A telescopic mast slides out of a stainless tube, 16 mm outside with a 0.5 mm wall. A screwed collar closes the tube's mouth and stops the mast. The tube is too thin to thread, so it needs an end piece.

Measure from the collar's rear face, forward. The collar is 17.1 mm clear inside up to 9.25 mm, threaded M17 × 0.75 from there to 14.8 mm, then 16.25 mm wide up to a shoulder at 16 mm. The tube's end stands at 8 mm. A brass sleeve of 14.8 mm diameter slides through the tube and on to the shoulder, so the bore must continue at 15 mm.

The mast can hit its stop with 190 N. The collar comes off for service. Indoors; 20 pieces a year.

The piece adds a thread to a tube that can't carry one. Brass turns to thin walls, threads cleanly and won't seize in the collar after years of service.

The rear half is a socket, 16.06 mm in diameter and 8 mm deep, that leaves 0.03 mm round the tube for retaining compound. The stop's 190 N spreads over about 400 mm² of bond, or 0.5 MPa.

Over the socket the wall is only 0.47 mm, too thin for a thread. So the M17 × 0.75 thread begins at 8.5 mm, past the tube's end, where the bore narrows to 15 mm and the wall is 1 mm, or about 0.5 mm under the thread. It runs to 14 mm. A plain nose, 16 mm across, leads it into the collar.

The shoulder at 8 mm sets the tube's depth, and the bore goes on flush with the tube's own. Its front edge opens by 0.15 mm a side. At 16 mm long, the nipple meets the collar's shoulder.

The part in build123d (millimetres):

```python
"""Tube nipple. Gives the thin support tube a thread for the collar."""

from build123d import *

TUBE_DS, TUBE_WALLS = (16, 14, 12, 10, 7.5), (0.5, 0.5, 0.5, 0.75)
TUBE_D = TUBE_DS[0]
GLUE_PLAY = 0.06
LEAD_IN = (0.15, 0.6)
CORD_HOLE_D = 5.2
COLLAR_THREAD = 17
NIPPLE_L, NIPPLE_SEAT_L, NIPPLE_NOSE_D, NIPPLE_NOSE_L = 16, 8, 16, 2
TUBE_BORES = [d - 2 * wall for d, wall in zip(TUBE_DS, TUBE_WALLS)] + [CORD_HOLE_D]


def half_section(*points):
    """The outline (radius, z) of a turned piece."""
    with BuildSketch(Plane.XZ) as section:
        Polygon(*points, align=None)
    return section.sketch


NIPPLE_THREAD = (NIPPLE_SEAT_L + 0.5, NIPPLE_L - NIPPLE_NOSE_L)
NIPPLE_OUTSIDE = [(NIPPLE_NOSE_D / 2, NIPPLE_L), (NIPPLE_NOSE_D / 2, NIPPLE_THREAD[1]), (COLLAR_THREAD / 2, NIPPLE_THREAD[1] - 0.5), (COLLAR_THREAD / 2, 0)]
NIPPLE_BORE = [(TUBE_BORES[0] / 2 + LEAD_IN[0], NIPPLE_L), (TUBE_BORES[0] / 2, NIPPLE_L - LEAD_IN[1]), (TUBE_BORES[0] / 2, NIPPLE_SEAT_L),
               ((TUBE_D + GLUE_PLAY) / 2, NIPPLE_SEAT_L), ((TUBE_D + GLUE_PLAY) / 2, LEAD_IN[1]), ((TUBE_D + GLUE_PLAY) / 2 + LEAD_IN[0], 0)]
outside = NIPPLE_OUTSIDE
bore = NIPPLE_BORE

with BuildPart() as part:
    revolve(half_section(*outside, *bore[::-1]), Axis.Z)

result = part.part
```
